Needed: 200 a year of the piece that closes the top of a wheel suspension spring. It sets the preload by hand, and stops the arm when the wheel rises too far. Heights are from the spring's upper end, on its axis.

- Spring: 28 mm outside, 23 mm inside, 56 mm long at rest. It must not wander off centre by more than 3 mm.
- Upright rod: 10 mm, plain below -11 and threaded M10 x 1.5 above. A lock nut, 16 mm across flats, goes on top.
- Arm: its face under the spring is at -56 at rest. The rod passes through it in a round-ended slot, 11.5 mm wide and 16 mm long, centred on the axis. It must be stopped after rising 8 mm, by a bonded rubber washer 18 mm outside, 10.5 mm inside and 2 mm thick.
- Load: 96 N from the spring at rest, 410 N in all at the stop.
- Splashes from a wet floor.

One turned piece does all three jobs. The flange is 30 mm across, just over the spring's 28, and 12 mm high. Its rim is knurled for fingers.

A spigot 18 mm across runs down inside the spring with 2.5 mm of room all round. It ends at -46: with the 2 mm washer on it, the arm meets rubber after 8 mm. The spigot is as wide as the washer. Its chamfered end face has 114 mm², of which the arm's slot leaves 45 mm² backed. Even all 410 N on that averages only 9 MPa, so aluminium 6061 is ample and doesn't rust.

The thread runs from the top to just below the flange, about 15 mm, or one and a half diameters in soft metal. Below it the bore opens to 10.5 mm to slide over the plain rod. Spigot, knurl and bore are turned in one chucking. After parting off, the top is faced and tapped.

CAD program (CadQuery, mm):

```python
"""Spring seat. A knurled nut that sets the preload; its spigot guides the spring and is the upper stop."""

import math
import cadquery as cq

WHEEL_D = 140
AXLE_Z = WHEEL_D / 2
CARRIER = (32, 30)
ROD_D = 10
STOP_WASHER = (18, 10.5, 2)
UPPER_STOP_Z = 91
SPRING_FITTED = 56
SPRING_POCKET, SEAT_D, SEAT_H, SEAT_BORE, SEAT_WEB = (29, 2), 30, 12, 10.5, 3
CARRIER_Z0 = AXLE_Z - CARRIER[1] / 2
CARRIER_Z1 = CARRIER_Z0 + CARRIER[1]
SPRING_Z = CARRIER_Z1 - SPRING_POCKET[1]
SEAT_Z = SPRING_Z + SPRING_FITTED
SEAT_SPIGOT_D, SEAT_SPIGOT = STOP_WASHER[0], SEAT_Z - UPPER_STOP_Z - STOP_WASHER[2]

r, spigot, bore = SEAT_D / 2, SEAT_SPIGOT_D / 2, SEAT_BORE / 2
cone = (bore - ROD_D / 2) * math.tan(math.radians(20))
seat = (
    cq.Workplane("XZ")
    .polyline([
        (bore, -SEAT_SPIGOT),
        (spigot - 1, -SEAT_SPIGOT),
        (spigot, 1 - SEAT_SPIGOT),
        (spigot, 0),
        (r - 0.5, 0),
        (r, 0.5),
        (r, SEAT_H - 0.5),
        (r - 0.5, SEAT_H),
        (ROD_D / 2, SEAT_H),
        (ROD_D / 2, cone - SEAT_WEB),
        (bore, -SEAT_WEB),
    ])
    .close()
    .revolve(360, (0, 0, 0), (0, 1, 0))
)

result = seat
```
